- Seals the end of a vacuum gripper's chamber, at 60 kPa or more below the air outside.
- On one side: the sawn end of an aluminium profile. The chamber's opening is 106 × 12 mm with 2 mm corners, and the web above it is only 4 thick. At one end of the profile, the chamfered bore for the ejector leaves 3 of that web; at both ends, a slot in each side of the profile leaves a wall of 3 beside the chamber's upper corners.
- On the other: an end plate with a pocket 113 × 19 mm, 5.5 mm corners, 1.3 deep, centred on the chamber.
- Screws pull the plate down until it touches the profile.
- No motion; the vacuum comes and goes with each pick.
- Carton dust and room air; opened for cleaning now and then.
- 400 a year.

A sawn face isn't smooth enough for a hard seal, so I take soft closed-cell EPDM foam, which fills the saw marks and doesn't let air through itself. The sheet is 2 mm thick. When the plate touches the profile, the pocket squeezes it to 1.3 mm, by 35%, whatever the screws' torque.

The shape is a flat frame, 112.8 × 18.8 mm outside, so it drops into the pocket with 0.1 mm all round. Its opening is the chamber's own 106 × 12, and nothing hangs into the air's way. That leaves a land 3.4 mm wide, which lies wholly on the web where that is 4 mm thick. At the ejector's bore and at the side slots its outer 0.4 mm hangs over the edge, and the other 3 mm seal.

Both outlines are cut from sheet in one stroke of a simple die. The frame is the same either way up, so it can't be put in wrongly.

The part in CadQuery (millimetres):

```python
"""Gripper gasket. y = 0 is the top of the profile, 37 above the chamber's middle."""

import cadquery as cq

GRIPPER_H = 51
CHAMBER_W = 106
CHAMBER_H = 12
GRIPPER_FLOOR = 8
CHAMBER_Z = GRIPPER_FLOOR + CHAMBER_H / 2 - GRIPPER_H
GASKET_T = 2
GASKET_LAND = 3.5


def gasket_outline(play=0):
    return (
        cq.Workplane("XY")
        .center(0, CHAMBER_Z)
        .rect(CHAMBER_W + 2 * GASKET_LAND - play, CHAMBER_H + 2 * GASKET_LAND - play)
        .extrude(GASKET_T)
        .edges("|Z")
        .fillet(2 + GASKET_LAND - play / 2)
    )


chamber = (
    cq.Workplane("XY")
    .center(0, CHAMBER_Z)
    .rect(CHAMBER_W, CHAMBER_H)
    .extrude(GASKET_T)
    .edges("|Z")
    .fillet(2)
)

gasket = gasket_outline(0.2).cut(chamber)

result = gasket
```
